- Stationary core of an outer-rotor motor: holds both bearings and the stator, and leads heat away.
- Datum: motor axis; z 0 is 1 mm above the housing's seat.
- Housing: recess 26.1 mm across, floor z -1; four M2 screws on a 19 mm circle, the first at 45°, reaching z 2.8, each through a brass sleeve, 3 mm across with a 2.2 mm bore, that bears on the foot; peg 2.8 x 1.5 mm at x 10.
- Two bearings, 8 x 12 x 3.5 mm, from z 2.5 and z 7.3. Outer rings fixed, thrust toward each other.
- Stator: 14 mm H7 bore with a flat at x 6.7, z 5.4 to 9.6; centred within 0.01 mm. Windings reach down to z 4.05.
- Its five-way plug, 6 x 2.8 mm, passes down at x -9.75.
- Rotor: rim 34.5 mm across, lower edge z 3.5; nut 12 mm across, up to z 2.1.
- Loads: 114 N on the upper bearing, 109 N on the lower; 0.04 N m; 0.63 W of heat.
- 100 a year.

Everything here hangs on three surfaces that share one axis: two bearing seats and the stator's seat. They are turned in one chucking from 6061 bar, which also conducts the heat. Holes, slot and flat are milled afterwards.

The bearing seats are 11.99 mm, a light press fit. Between them stays a land 1.3 mm thick with a 10.8 mm bore. It stops both outer rings, and the tool reaches the lower seat through it.

The stator's seat is turned to its own stator, 0.01 to 0.02 mm under the measured bore, so the stator is off centre by 0.01 mm at most. A 13.98 mm seat for all would miss that: an H7 bore may measure 14.018 mm, and then the stator can be off by 0.019 mm, 0.009 mm too much. So the stators are measured before the feet are turned, and each foot is marked for its own. The model has the seat at 13.985 mm, for a bore of 14 mm; a bore of 14.018 mm gets 14.003 mm. A flat at 6.65 mm keys it; the wall there is still 0.65 mm. A 15.4 mm shoulder lifts the stator to z 5.4, which keeps the windings 1 mm off the rim.

The rim is 34.5 mm across and 3 mm thick, 0.5 mm below the rotor. With the 26 mm spigot it gives the M2 threads 4 mm of metal. A 9 x 4 mm slot passes the plug.

The model, in build123d:

```python
"""Motor foot."""

import math
from build123d import *

LEAD_IN = 0.3
WELL_D = 13  # room for the rotor's nut
MOTOR_D = 34.5
FOOT_T = 3
EDGE = 0.2  # edge break on turned pieces
SPIGOT_D, SPIGOT_H = 26, 1  # centres the foot in the housing's recess
M2 = 2
FOOT_PCD, FOOT_SCREW_ANGLES = 19, (45, 135, 225, 315)
LEAD_SLOT_X, LEAD_SLOT_L, LEAD_SLOT_W = -9.75, 9, 4  # passes the stator's plug through the foot
DOWEL_X = 10
DOWEL_HOLE_D = 3
DOWEL_HOLE_H = 2
HUB_D, HUB_TOP, HUB_FLAT = 14, 10.8, 6.7  # carries the stator, keyed by a flat; set HUB_D to the bore measured on the foot's own stator, 14 to 14.018
HUB_PLAY, FLAT_PLAY = 0.015, 0.05  # the seat is held within 0.005 on its diameter, so the bonded stator is centred within 0.01, a thirtieth of the air gap
SHOULDER_D, SHOULDER_TOP = 15.4, 5.4
WELL_TOP = 2.6  # in the foot
LAND_D = 10.8  # between the bearing seats
BEARING_D = 12
BEARING_W = 3.5
BEARING_PRESS = 0.01  # both outer rings, in N6 seats against the land; play class MC4 leaves them free once pressed
UPPER_BEARING_Z, LOWER_BEARING_Z = HUB_TOP - BEARING_W, 2.5
LAND_Z = LOWER_BEARING_Z + BEARING_W
THREAD_SINK = 0.1  # beyond the thread's diameter, so that a sleeve keeps its whole face
LOW = (Align.CENTER, Align.CENTER, Align.MIN)
FROM_X = (Align.MIN, Align.CENTER)


def polar(radius, angle):
    return radius * math.cos(math.radians(angle)), radius * math.sin(math.radians(angle))


def level(z):
    return Plane.XY.offset(z)


FOOT_SCREWS = [polar(FOOT_PCD / 2, a) for a in FOOT_SCREW_ANGLES]


def turned(*corners):
    """Half section of a turned piece, from corners (diameter, height) or (diameter, height, chamfer)."""
    with BuildSketch() as section:
        Polygon(*[(c[0] / 2, c[1]) for c in corners], align=None)
        for d, z, size in (c for c in corners if len(c) == 3):
            chamfer(section.vertices().sort_by_distance((d / 2, z, 0))[0], size)
    return Plane.XZ * section.sketch


def lead_slot():
    """Plan of the slot for the stator's leads and their plug."""
    with BuildSketch() as plan:
        with Locations((LEAD_SLOT_X, 0)):
            SlotOverall(LEAD_SLOT_L, LEAD_SLOT_W, rotation=90)
    return plan.sketch


HUB_FIT, BEARING_SEAT = HUB_D - HUB_PLAY, BEARING_D - BEARING_PRESS
FOOT_SECTION = (
    (WELL_D, -SPIGOT_H, LEAD_IN), (SPIGOT_D, -SPIGOT_H, LEAD_IN), (SPIGOT_D, 0), (MOTOR_D, 0, LEAD_IN), (MOTOR_D, FOOT_T, EDGE),
    (SHOULDER_D, FOOT_T), (SHOULDER_D, SHOULDER_TOP), (HUB_FIT, SHOULDER_TOP), (HUB_FIT, HUB_TOP, LEAD_IN),
    (BEARING_SEAT, HUB_TOP, LEAD_IN), (BEARING_SEAT, UPPER_BEARING_Z), (LAND_D, UPPER_BEARING_Z), (LAND_D, LAND_Z),
    (BEARING_SEAT, LAND_Z), (BEARING_SEAT, WELL_TOP, LEAD_IN), (WELL_D, WELL_TOP))

with BuildPart() as foot:
    revolve(turned(*FOOT_SECTION), Axis.Z)
    with Locations((HUB_FLAT - FLAT_PLAY, 0, SHOULDER_TOP)):
        Box(HUB_D, HUB_D, HUB_TOP, align=(*FROM_X, Align.MIN), mode=Mode.SUBTRACT)
    extrude(level(-SPIGOT_H) * lead_slot(), amount=SPIGOT_H + FOOT_T, mode=Mode.SUBTRACT)
    with Locations((DOWEL_X, 0, -SPIGOT_H)):
        Cylinder(DOWEL_HOLE_D / 2, DOWEL_HOLE_H, align=LOW, mode=Mode.SUBTRACT)
    chamfer([e for e in foot.edges().group_by(Axis.Z)[0] if e.length < WELL_D], LEAD_IN)
    with Locations(*[(x, y, -SPIGOT_H) for x, y in FOOT_SCREWS]):
        Cylinder(M2 / 2, SPIGOT_H + FOOT_T, align=LOW, mode=Mode.SUBTRACT)
        Cone(M2 / 2 + THREAD_SINK, M2 / 2, THREAD_SINK, align=LOW, mode=Mode.SUBTRACT)

result = foot.part
```
